Two lead-acid blocks, 16.4 kg together, ride in a sliding tray in a mobile robot. Keep them down over bumps, and let them be lifted out one by one.

- Datum: the middle of the tray's underside.
- The blocks fill the tray end to end; their tops are at 127 mm. A 3 mm foam pad on them is to be squeezed to 2 mm.
- The tray's end walls have their outer faces 172 mm from the middle.
- Front wall: an opening 31 mm wide and 5 mm high, with its top edge at 133 mm.
- Rear wall: two M5 studs, 12 mm to each side and 20 mm up. A door is clamped on the same studs, outside this part.
- Live poles, 12 mm across, stand 71.5 mm to each side of the middle.
- Jolt: 160 N upward, spread along the blocks. Two a year.

With an opening at one end and studs at the other, the hold-down can hook in front and be fastened only at the rear. I make it from one strip of 4 mm aluminium 5052, laser-cut and folded once.

The strip is 50 mm wide, which leaves 40 mm to the edge of the nearest pole. In front it narrows to a 30 mm tongue that reaches 6 mm through the wall. Its underside lies at 129 mm, just where the foam is squeezed to 2 mm.

The rear leg lies flat on the tray's wall. Its two slots are open at the bottom, so it drops over the studs from above. They leave 3 mm of further travel, so the leg can be pressed down on the foam before the nuts are tightened.

Over 344 mm the jolt gives 160 × 344 / 8 = 6.9 N m, or 52 MPa on 133 mm³, about a quarter of the sheet's yield.

CAD program (build123d, mm):

```python
"""Battery strap. Its tongue hooks into the tray's front wall; the slots let its leg be pressed down before the nuts are tightened."""

from build123d import *

SIDES = (1, -1)  # left, right
CLEAR = {3: 3.4, 4: 4.5, 5: 5.5, 6: 6.6, 8: 9, 16: 16.2}  # holes for screws
FOAM_SQUEEZED = 2
BATTERY = (175, 166, 125)
TRAY_T = 2
PACKING_GAP = 4
STRAP_W, STRAP_T, TONGUE_W, TONGUE_OUT, STUD_X, STUD_UP = 50, 4, 30, 6, 12, 20
TRAY_L = 2 * (BATTERY[1] + PACKING_GAP + TRAY_T)
BATTERY_TOP = TRAY_T + BATTERY[2]  # this and the next, from the tray's underside
STRAP_TOP = BATTERY_TOP + FOAM_SQUEEZED + STRAP_T
CUT = Mode.SUBTRACT


def outline(points, radius=0):
    """A flat shape through these corners."""
    with BuildSketch() as shape:
        with BuildLine():
            Polyline(*points, close=True)
        make_face()
        if radius:
            fillet(shape.vertices(), radius)
    return shape.sketch


def shifted(corners, by):
    """The corners of a line that runs this far to the left of the given one."""
    points = [Vector(*c) for c in corners]
    lefts = [Vector(0, 0, 1).cross(b - a).normalized() for a, b in zip(points, points[1:])]
    return [p + (a + b) * (by / (1 + a.dot(b))) for p, a, b in zip(points, lefts[:1] + lefts, lefts + lefts[-1:])]


def bent(corners, t, radii):
    """Section of a bent sheet that lies to the left of these corners, with an inside radius for each bend."""
    right, left = [Vector(*c) for c in corners], shifted(corners, t)
    with BuildSketch() as section:
        add(outline(right + left[::-1]))
        for k, r in enumerate(radii, 1):
            turns_left = (right[k] - right[k - 1]).cross(right[k + 1] - right[k]).Z > 0
            for corner, radius in ((right[k], r + t * turns_left), (left[k], r + t * (not turns_left))):
                fillet(section.vertices().sort_by_distance(corner)[0], radius)
    return section.sketch


back, front = TRAY_L / 2 + STRAP_T, -TRAY_L / 2
with BuildPart() as strap:
    extrude(Plane.YZ * bent([(back, 8), (back, STRAP_TOP), (front - TONGUE_OUT, STRAP_TOP)], STRAP_T, [STRAP_T]), STRAP_W / 2, both=True)
    with BuildSketch(Plane.XZ):
        with Locations(*[(s * STUD_X, 0) for s in SIDES]):
            SlotCenterToCenter(2 * STUD_UP + 6, CLEAR[5], rotation=90)
    extrude(amount=-TRAY_L, mode=CUT)
    with BuildSketch(Plane.XY.offset(STRAP_TOP)):
        with Locations(*[(s * (TONGUE_W + STRAP_W) / 2, front + TRAY_T + 1) for s in SIDES]):
            RectangleRounded(STRAP_W, STRAP_W, 1, align=(Align.CENTER, Align.MAX))
    extrude(amount=-STRAP_T, mode=CUT)

result = strap.part
```
